This disc locks a motor's shaft when the power is off. Six springs, 307 N together, press an armature against it and it against a fixed plate. It must hold 2.5 N m at a friction of 0.25 with 15 % of the spring force lost.

Take the fixed plate's friction face as zero, rearward positive. The armature's face is at 4.0 mm when closed and 4.1 mm when open. The plate is 3.8 mm thick with a 36 mm bore, and the armature's bore is 22 mm. Three spacers, 5.95 mm thick, stand on a 59 mm circle. The disc slides on a hub with sixteen teeth, 27.5 mm at the root and 31 mm at the tip, 3.4 mm wide at the root and 2 mm at the tip. The teeth run from -7.6 to +1.9 mm, the last 0.8 mm bevelled. Play on the hub may be 0.7° at most. 20,000 a year.

Torque wants a large radius, and the spacers end it at 53 mm, so the disc is 52 mm across. The lining starts at 38 mm. Two faces at a mean radius of 22.5 mm hold 2 x 0.25 x 261 N x 0.0225 m = 2.9 N m.

It is one piece of phenolic friction compound, hot-pressed with its teeth. Both faces are then fine-turned to 4.0 mm, because this thickness sets the 0.1 mm opening gap. Inside the lining each face steps back 0.5 mm, so only the lining touches.

That web alone would meet just 1.4 mm of the hub's teeth. A boss 3 mm long reaches into the plate's bore and extends the disc's teeth forward. At 35.4 mm in diameter it also keeps the disc central while the brake is off the hub. The teeth have 0.07 mm of radial play, or 0.6° of turn, and a 0.8 mm lead-in for assembly.

CAD program (build123d, mm):

```python
"""Friction disc."""

from math import cos, radians, sin, tan
from build123d import *

LEAD_IN = 0.5
DRAFT, CORE_DRAFT = 1.5, 3
DISC_T = 4
PLATE_BORE = 36
DISC_D, LINING_BORE, LINING_STEP = 52, 38, 0.5
DISC_BOSS_D, DISC_BOSS_L = PLATE_BORE - 0.6, 3  # lengthens the disc's teeth, and centres it in the fixed plate
HUB_TEETH, HUB_ROOT_D, HUB_TIP_D, HUB_ROOT_W, HUB_TIP_W, HUB_PLAY = 16, 27.5, 31, 3.4, 2, 0.07
TOOTH_LEAD_IN = 0.8  # on the teeth of hub and disc


def polar(radius, angle):
    return radius * cos(radians(angle)), radius * sin(radians(angle))


def turned(point, angle):
    """A point, with whatever follows its x and y, turned about the origin."""
    c, s = polar(1, angle)
    return (point[0] * c - point[1] * s, point[0] * s + point[1] * c, *point[2:])


def round_pattern(points, count, start=0):
    return [turned(point, start + 360 * k / count) for k in range(count) for point in points]


def level(z):
    return Plane.XY.offset(z)


def outline(corners, plane=Plane.XY):
    """A sketch through corners (x, y) or (x, y, radius)."""
    twice_area = sum(a[0] * b[1] - a[1] * b[0] for a, b in zip(corners, [*corners[1:], corners[0]]))
    with BuildSketch(plane) as sketch:
        Polygon(*[corner[:2] for corner in corners[::1 if twice_area > 0 else -1]], align=None)
        for radius in sorted({corner[2] for corner in corners if len(corner) > 2}):
            places = [Vector(corner[:2]) for corner in corners if corner[2:] == (radius,)]
            fillet([v for v in sketch.vertices() if any((Vector(v) - p).length < 1e-4 for p in places)], radius)
    return sketch.sketch


def half_section(corners):
    """A sketch through corners (radius, z), to revolve about Z."""
    return outline(corners, Plane.XZ)


def lean(height, angle=CORE_DRAFT):
    return height * tan(radians(angle))


def hub_corners(play=0):
    """The teeth of the brake hub, or with play those of the friction disc."""
    root, tip = HUB_ROOT_D / 2 + play, HUB_TIP_D / 2 + play
    foot, top = HUB_ROOT_W / 2 + 0.7 * play, HUB_TIP_W / 2 + 0.7 * play
    hollow, crest = max(0.6 - play, 0.3), 0.6 + play
    return round_pattern([(root, -foot, hollow), (tip, -top, crest), (tip, top, crest), (root, foot, hollow)], HUB_TEETH)


stock = 0

lining, rim, boss = LINING_BORE / 2, DISC_D / 2, DISC_BOSS_D / 2
face = [(lining - LINING_STEP, LINING_STEP), (lining, -stock), (rim - 0.2, -stock), (rim, LINING_STEP)]
front = [(0, -DISC_BOSS_L), (boss - lean(DISC_BOSS_L, DRAFT), -DISC_BOSS_L), (boss, LINING_STEP)]
with BuildPart() as disc:
    revolve(half_section([*front, *face, *[(r, DISC_T - z) for r, z in face[::-1]], (0, DISC_T - LINING_STEP)]), Axis.Z)
    extrude(outline(hub_corners(HUB_PLAY)), DISC_T, both=True, mode=Mode.SUBTRACT)
    # Lead-in on the crests and flanks of its teeth
    loft([outline(hub_corners(HUB_PLAY + LEAD_IN), level(-DISC_BOSS_L)), outline(hub_corners(HUB_PLAY), level(TOOTH_LEAD_IN - DISC_BOSS_L))],
         ruled=True, mode=Mode.SUBTRACT)

result = disc.part
```
